- The moving jaw of a hand-squeezed wrench: it slides along a bar and presses on nuts up to 65 mm across flats.
- Datum: jaw face, and the bar's rack edge; "below" means away from the bar.
- Bar: 21.5 × 7 mm, corners chamfered 0.5 mm. The fixed jaw reaches 45.5 mm below.
- Lever: cheeks 13.5 mm apart inside, on a 5.85 mm pin 47.5 mm back and 20.6 mm below.
- Pawl: 7 mm thick, eye R5.5. Its rivet moves between 44.3 and 49.5 mm back, 7.5 to 7.9 mm below. The nose points rearward into the rack; the heel reaches 7 mm forward. Lifting the lever must tip the pawl 10.5° out of mesh.
- Spring: two coils, 11 mm inside, round the pin's axis; 1.4 mm feet 38.5 mm back, 21.7 mm below.
- Faces parallel within 0.5 mm.
- Load: 5 kN at the pin. Damp use.
- Yearly need: 10,000.

Two loops guide the jaw and leave the rack open between them for the pawl. They span 83 mm with 0.15 mm of play a side, so the face tips by at most 0.3 × 45.5 / 83 = 0.16 mm.

Jaw and loops are one 42CrMo4 forging, hardened and zinc plated. The loops are forged solid, milled through, then broached in one pass, which keeps both slots in line.

A 10 mm boss on each side makes the pin's bearing 13.1 mm long, filling the room between the cheeks. The same bosses carry the spring's coils, and a 3 mm hole takes its feet.

The recess floor lies 13.6 mm below the rack edge, which clears the pawl's eye by 0.2 mm at its lowest and leaves 4 mm of metal over the pin's bore. At the front of the recess a 40° ramp catches the heel and tips the pawl out.

The back of the pad follows an R18 curve, so it thickens from 5.8 mm at the tip as the bending grows.

The model, in CadQuery:

```python
"""Sliding jaw."""

import cadquery as cq
from math import radians, tan

DRAFT = 5
EDGE_R, CORNER_R, STEP_R, FOOT_R = 1, 1.8, 1.2, 1.5
STOCK, SIDE_STOCK = 1.5, 1  # on milled edges, and on the sides of the boss
JAW_DEPTH, PAD_T = 45.5, 12.5
BAR_H = 21.5
BAR_T = 7
JAW_L, BODY_Y, BODY_T = 90.5, -27.8, 7
PAD_W, PAD_TOP, PAD_R = 5.8, -3.5, 4.5
THROAT_R, BACK_R = 18, 14
FRONT_LOOP, REAR_LOOP = (7.5, 29.5, 26.5), (75.5, JAW_L, 24.5)  # from, to, top
LOOP_FOOT, LOOP_T, LOOP_R = -12.5, 12, 3
GUIDE_PLAY, SLOT_R = 0.15, 0.4
RECESS_TOP, SHELF_Y, FLOOR_Y = -6.8, -9.6, -13.6
SHELF_X, RAMP_X, RAMP_END = 32.6, 37.7, 42.5  # shelf and 40 degree release ramp
RISE_L, RISE_H, RISE_R = 6, 1.8, 8
RECESS_R = 3.5  # one radius in the corners of the recess
PIVOT = (47.5, -20.6)
BOSS_D, BOSS_T, BOSS_R = 10, 13.1, 0.5  # between the cheeks; it carries the spring
SPRING_HOLE, SPRING_HOLE_AT = 3, (39.2, -21.5)
LEAD_IN = 0.5
PIN_HOLE = 6


def profile(*corners):
    """The face inside an outline."""
    points = [corner[:2] for corner in corners]
    sketch = cq.Sketch().polygon(points + points[:1])
    for x, y, radius in (corner for corner in corners if len(corner) > 2):
        sketch = sketch.reset().vertices(cq.selectors.NearestToPointSelector((x, y, 0))).fillet(radius)
    return sketch.reset()


def rim(half):
    """The upper edges of the drafted walls of half a forging."""
    walls = half.faces().filter(lambda face: face.BoundingBox().zmin < 0.01)
    return walls.edges().filter(lambda edge: edge.BoundingBox().zmin > 1)


def loop_block(start, end, top):
    """The upper half of a guide loop as it is forged, solid."""
    lean = LOOP_T / 2 * tan(radians(DRAFT))
    section = (
        cq.Workplane("YZ")
        .placeSketch(profile(
            (LOOP_FOOT - 2, 0), (top, 0), (top - lean, LOOP_T / 2, LOOP_R), (LOOP_FOOT + 0.5, LOOP_T / 2, STEP_R),
            (LOOP_FOOT, BODY_T / 2, FOOT_R), (LOOP_FOOT - 1.8, BODY_T / 2)))
        .extrude(JAW_L + 1)
    )
    return (
        cq.Workplane("XY")
        .placeSketch(profile((start, BODY_Y), (end, BODY_Y), (end, top + 1), (start, top + 1)))
        .extrude(LOOP_T, taper=DRAFT)
        .intersect(section)
        .faces("<X or >X")
        .edges()
        .filter(lambda edge: edge.Center().z > 0.1 and edge.Center().y > LOOP_FOOT - FOOT_R)
        .fillet(0.8)
    )


def jaw_forging():
    rear, floor = REAR_LOOP[0] + 1, FLOOR_Y + STOCK
    boss_r, boss_z = BOSS_D / 2 + SIDE_STOCK, BOSS_T / 2 + SIDE_STOCK
    # thickness of body and pad
    body = (
        cq.Workplane("XZ")
        .placeSketch(profile(
            (-STOCK - 1, 0), (JAW_L + 1, 0), (JAW_L + 1, BODY_T / 2), (PAD_W + 0.7, BODY_T / 2, FOOT_R),
            (PAD_W - 0.3, PAD_T / 2, STEP_R), (-STOCK - 1, PAD_T / 2)))
        .extrude(JAW_DEPTH + 1)
    )
    boss = (
        cq.Workplane("XZ", origin=(*PIVOT, 0))
        .placeSketch(profile(
            (0, 0), (BOSS_D, 0), (BOSS_D, BODY_T / 2), (boss_r + 0.4, BODY_T / 2, FOOT_R), (boss_r, boss_z, EDGE_R), (0, boss_z)))
        .revolve(360, (0, 0, 0), (0, 1, 0))
    )
    # pad, throat, body and recess
    outline = (
        cq.Workplane("XY")
        .placeSketch(profile(
            (-STOCK, -JAW_DEPTH, CORNER_R), (PAD_W, -JAW_DEPTH, CORNER_R), (PAD_W + 2, BODY_Y, THROAT_R), (JAW_L, BODY_Y, BACK_R),
            (JAW_L, PAD_TOP, CORNER_R), (rear, PAD_TOP, CORNER_R), (rear, floor + RISE_H, CORNER_R), (rear - RISE_L - 2, floor, RISE_R),
            (PIVOT[0] + 1, floor, RECESS_R), (FRONT_LOOP[1] - STOCK, PAD_TOP, CORNER_R), (-STOCK, PAD_TOP, PAD_R)))
        .extrude(boss_z + 1, taper=DRAFT)
    )
    half = rim(body.union(boss).intersect(outline)).fillet(EDGE_R)
    half = half.union(loop_block(*FRONT_LOOP)).union(loop_block(*REAR_LOOP))
    return half.union(half.mirror("XY"))


def jaw_recess():
    """The room for the pawl: shelf, release ramp, floor, and the rise to the rear loop."""
    front, rear = FRONT_LOOP[1], REAR_LOOP[0]
    return profile(
        (front, RECESS_TOP, RECESS_R), (SHELF_X, SHELF_Y, RECESS_R), (RAMP_X, SHELF_Y, EDGE_R), (RAMP_END, FLOOR_Y, RECESS_R),
        (rear - RISE_L, FLOOR_Y, RISE_R), (rear, FLOOR_Y + RISE_H, RECESS_R), (rear, RECESS_R), (front, RECESS_R))


bore, side, top = PIN_HOLE / 2, BODY_T / 2, BOSS_T / 2

# jaw face
face_stock = cq.Workplane("YZ").rect(2 * JAW_L, 2 * JAW_L).extrude(-2 * STOCK)

# bore, faces and flanks of the boss
boss_cut = (
    cq.Workplane("XZ", origin=(*PIVOT, 0))
    .placeSketch(profile(
        (0, 0), (bore, 0), (bore, top - LEAD_IN), (bore + LEAD_IN, top), (BOSS_D / 2, top), (BOSS_D / 2, side, BOSS_R),
        (BOSS_D, side), (BOSS_D, PAD_T), (0, PAD_T)))
    .revolve(360, (0, 0, 0), (0, 1, 0))
)
boss_cut = boss_cut.union(boss_cut.mirror("XY"))

recess = cq.Workplane("XY", origin=(0, 0, -PAD_T)).placeSketch(jaw_recess()).extrude(2 * PAD_T)
spring_hole = cq.Workplane("XY", origin=(*SPRING_HOLE_AT, -PAD_T)).circle(SPRING_HOLE / 2).extrude(2 * PAD_T)

# guide slot through both loops
guide_slot = (
    cq.Workplane("YZ", origin=(0, BAR_H / 2, 0))
    .rect(BAR_H + 2 * GUIDE_PLAY, BAR_T + 2 * GUIDE_PLAY)
    .extrude(JAW_L + 1)
    .edges("|X")
    .fillet(SLOT_R)
)

result = jaw_forging().cut(face_stock).cut(boss_cut).cut(recess).cut(spring_hole).cut(guide_slot)
```
